A working head hangs on a level pivot and is set by hand between 15° and 54° nose down; this piece joins the two, 100 times a year. With the pivot's axis as datum, the head's flat underside lies 39.5 mm above it and has M5 threads at 24 mm left and right and 15 mm front and rear, while an M8 stud is the pivot. The fork around it is 22 mm wide, from 9 mm left to 13 mm right of the head's middle, of which two 28 mm friction linings take 1 mm each, a pressure plate 3 mm and play 1 mm; its cheeks rise 14 mm and its floor lies 24 mm down, a fixed 6 mm pin reaches 5.5 mm in from the left cheek at 17.5 mm radius, 5° above level towards the nose, to end the tilt, and the joint is squeezed with 3.6 kN and holds up to 11 N·m.

The fork leaves 16 mm for a tongue, and the head wants a flat seat, so the piece is a T: a plate of 66 × 47 × 5 mm on a 16 mm tongue. Milled from a 6061 block from the left and the right, it needs no joint in the load path. The tongue narrows from the plate's full length to a round nose, which keeps it stiff at the root and clear of the fork's floor.

The tilt stop is an arc slot in the left face, 6.2 mm wide and 6 deep, long enough for 39° of travel. Its outer edge lies 20.6 mm from the pivot, and with a 19 mm nose centred on the pivot the tongue's flank would leave only 0.4 mm of wall there. I shift the nose's centre 3 mm forward and 3 mm up, which leaves about 2.6 mm of wall outside the slot. The pivot bore is 8.2 mm.

The part in FreeCAD (millimetres):

```python
"""Tilt lug. A plate under the head with a tongue between the cheeks. The pivot is the x axis."""

import math
import FreeCAD as App
import Part
from FreeCAD import Vector

CLEAR = {2: 2.4, 2.5: 2.9, 3: 3.4, 4: 4.5, 5: 5.5, 6: 6.6, 8: 9}
TILT_RANGE = (15, 54)
PIVOT_BORE = 8.2
STOP_PIN_D, STOP_PIN_R, STOP_PIN_ANGLE, ARC_SLOT_DEEP = 6, 17.5, 175, 6
LUG_W, LUG_L, LUG_PLATE_T, LUG_NOSE_R, LUG_NOSE_AT = 66, 47, 5, 19, (-3, 3)
TONGUE_T = 16
LUG_SCREWS = [(x, y) for x in (-24, 24) for y in (-15, 15)]
HEAD_H = 75
PIVOT_DROP = 77
BELLY = -HEAD_H / 2
LUG_TOP = PIVOT_DROP + BELLY
X = Vector(1, 0, 0)


def tangent(point, centre, radius, side):
    away = point - centre
    angle = side * math.degrees(math.acos(radius / away.Length))
    return centre + App.Rotation(X, angle).multVec(away) * (radius / away.Length)


def polar(radius, angle):
    """A point in the YZ plane, the angle in degrees from +y towards +z."""
    return Vector(0, radius * math.cos(math.radians(angle)), radius * math.sin(math.radians(angle)))


corners = [Vector(0, side * LUG_L / 2, LUG_TOP - LUG_PLATE_T) for side in (-1, 1)]
play = math.degrees(0.1 / STOP_PIN_R)

plate = Part.makeBox(LUG_W, LUG_L, LUG_PLATE_T, Vector(-LUG_W / 2, -LUG_L / 2, LUG_TOP - LUG_PLATE_T))
for x, y in LUG_SCREWS:
    plate = plate.cut(Part.makeCylinder(CLEAR[5] / 2, LUG_PLATE_T + 2, Vector(x, y, LUG_TOP - LUG_PLATE_T - 1)))

nose = Vector(0, *LUG_NOSE_AT)
left = tangent(corners[0], nose, LUG_NOSE_R, 1)
right = tangent(corners[1], nose, LUG_NOSE_R, -1)
outline = Part.Wire([
    Part.LineSegment(corners[1], corners[0]).toShape(),
    Part.LineSegment(corners[0], left).toShape(),
    Part.Arc(left, nose - Vector(0, 0, LUG_NOSE_R), right).toShape(),
    Part.LineSegment(right, corners[1]).toShape(),
])
tongue = Part.Face(outline).extrude(X * TONGUE_T)
tongue.translate(Vector(-TONGUE_T / 2, 0, 0))
tongue = tongue.cut(Part.makeCylinder(PIVOT_BORE / 2, TONGUE_T + 2, Vector(-TONGUE_T / 2 - 1, 0, 0), X))

# the stop pin's slot
start = STOP_PIN_ANGLE - TILT_RANGE[1] + play
end = STOP_PIN_ANGLE - TILT_RANGE[0] - play
middle = (start + end) / 2
half = (STOP_PIN_D + 0.2) / 2
inner, outer = STOP_PIN_R - half, STOP_PIN_R + half
path = Part.Wire([
    Part.Arc(polar(outer, start), polar(outer, middle), polar(outer, end)).toShape(),
    Part.Arc(polar(outer, end), polar(STOP_PIN_R, end) + polar(half, end + 90), polar(inner, end)).toShape(),
    Part.Arc(polar(inner, end), polar(inner, middle), polar(inner, start)).toShape(),
    Part.Arc(polar(inner, start), polar(STOP_PIN_R, start) + polar(half, start - 90), polar(outer, start)).toShape(),
])
slot = Part.Face(path).extrude(X * ARC_SLOT_DEEP)
slot.translate(Vector(-TONGUE_T / 2, 0, 0))

lug = plate.fuse(tongue.cut(slot)).removeSplitter()

result = lug
Part.show(result)
```
